Four arms of a small quadcopter meet under its body. This piece closes the joint from below.
- It lies flat against the arms' undersides. Four M2 countersunk screws with 4 mm heads pass up through it, on a rectangle of 42.6 x 26 mm about its middle.
- The ground is 2.8 mm below the arms' undersides when the craft stands, and nothing here may touch it.
- A hard landing of 80 N on one arm brings 3.9 N m to that arm's joint. The brace shares it with the deck above and a second screw farther along the body.
- Dust, grass and scraping landings.
- Every gram counts. 2,000 a year.

Only 2.8 mm lies between the arms and the ground, so the brace has to be thin and its screw heads flush. I rout it from 1.5 mm 7075-T6 sheet, which leaves 1.3 mm of ground clearance. The countersinks are 4 mm across and go 0.9 mm deep, with 0.6 mm of straight hole left under each head.

The outline keeps 3.2 mm of radius round each screw, or 1.2 mm outside the head, and curves inward between them on all four sides. Two triangular windows take out more mass. What remains is a frame that joins each screw to its neighbours, with a solid web across the middle.

How the 3.9 N m divides between brace, deck and second screw is not something I can settle by hand, so the joint goes on a load test with an arm fitted.

CAD program (CadQuery, mm):

```python
"""Centre brace, drawn upside down: the face at z = 0 lies against the arms, and the countersunk face at z = 1.5 looks at the ground."""

import math
import cadquery as cq

M2_CLEAR = 2.2
SUNK_D = 4  # DIN 7991 M2, 90 degrees
BRACE_T = 1.5
MID_X, MID_Y = 21.3, 13  # the four screws of the centre brace
LOBE_R = 3.2  # plate left round each of these screws
WINDOW_R = 0.8
BRACE_END_R, BRACE_SIDE_R = 40, 45
BRACE_WINDOW = [(6.5, 0), (18.4, -7.2), (18.4, 7.2)]
CORNERS = [(1, -1), (-1, -1), (-1, 1), (1, 1)]  # the signs of x and y at each corner
MID_HOLES = [(sx * MID_X, sy * MID_Y) for sx, sy in CORNERS]

# The hollows are centred on the axes, outside the plate, and touch the lobes
end_y = MID_Y + math.sqrt((BRACE_END_R + LOBE_R) ** 2 - MID_X**2)
side_x = MID_X + math.sqrt((BRACE_SIDE_R + LOBE_R) ** 2 - MID_Y**2)

# Where a lobe meets the end hollow and the side hollow, and its outermost point between them
end_share = LOBE_R / (BRACE_END_R + LOBE_R)
side_share = LOBE_R / (BRACE_SIDE_R + LOBE_R)
ex, ey = MID_X - end_share * MID_X, MID_Y + end_share * (end_y - MID_Y)
sx, sy = MID_X + side_share * (side_x - MID_X), MID_Y - side_share * MID_Y
lx, ly = MID_X + LOBE_R * math.sqrt(0.5), MID_Y + LOBE_R * math.sqrt(0.5)

brace = (
    cq.Workplane("XY")
    .moveTo(-ex, -ey)
    .threePointArc((0, BRACE_END_R - end_y), (ex, -ey))
    .threePointArc((lx, -ly), (sx, -sy))
    .threePointArc((side_x - BRACE_SIDE_R, 0), (sx, sy))
    .threePointArc((lx, ly), (ex, ey))
    .threePointArc((0, end_y - BRACE_END_R), (-ex, ey))
    .threePointArc((-lx, ly), (-sx, sy))
    .threePointArc((BRACE_SIDE_R - side_x, 0), (-sx, -sy))
    .threePointArc((-lx, -ly), (-ex, -ey))
    .close()
    .extrude(BRACE_T)
)

window = (
    cq.Workplane("XY")
    .polyline(BRACE_WINDOW)
    .close()
    .extrude(BRACE_T)
    .edges("|Z")
    .fillet(WINDOW_R)
)
brace = brace.cut(window).cut(window.mirror("YZ"))

brace = (
    brace.faces(">Z")
    .workplane(origin=(0, 0, BRACE_T))
    .pushPoints(MID_HOLES)
    .cskHole(M2_CLEAR, SUNK_D, 90)
)

result = brace
```
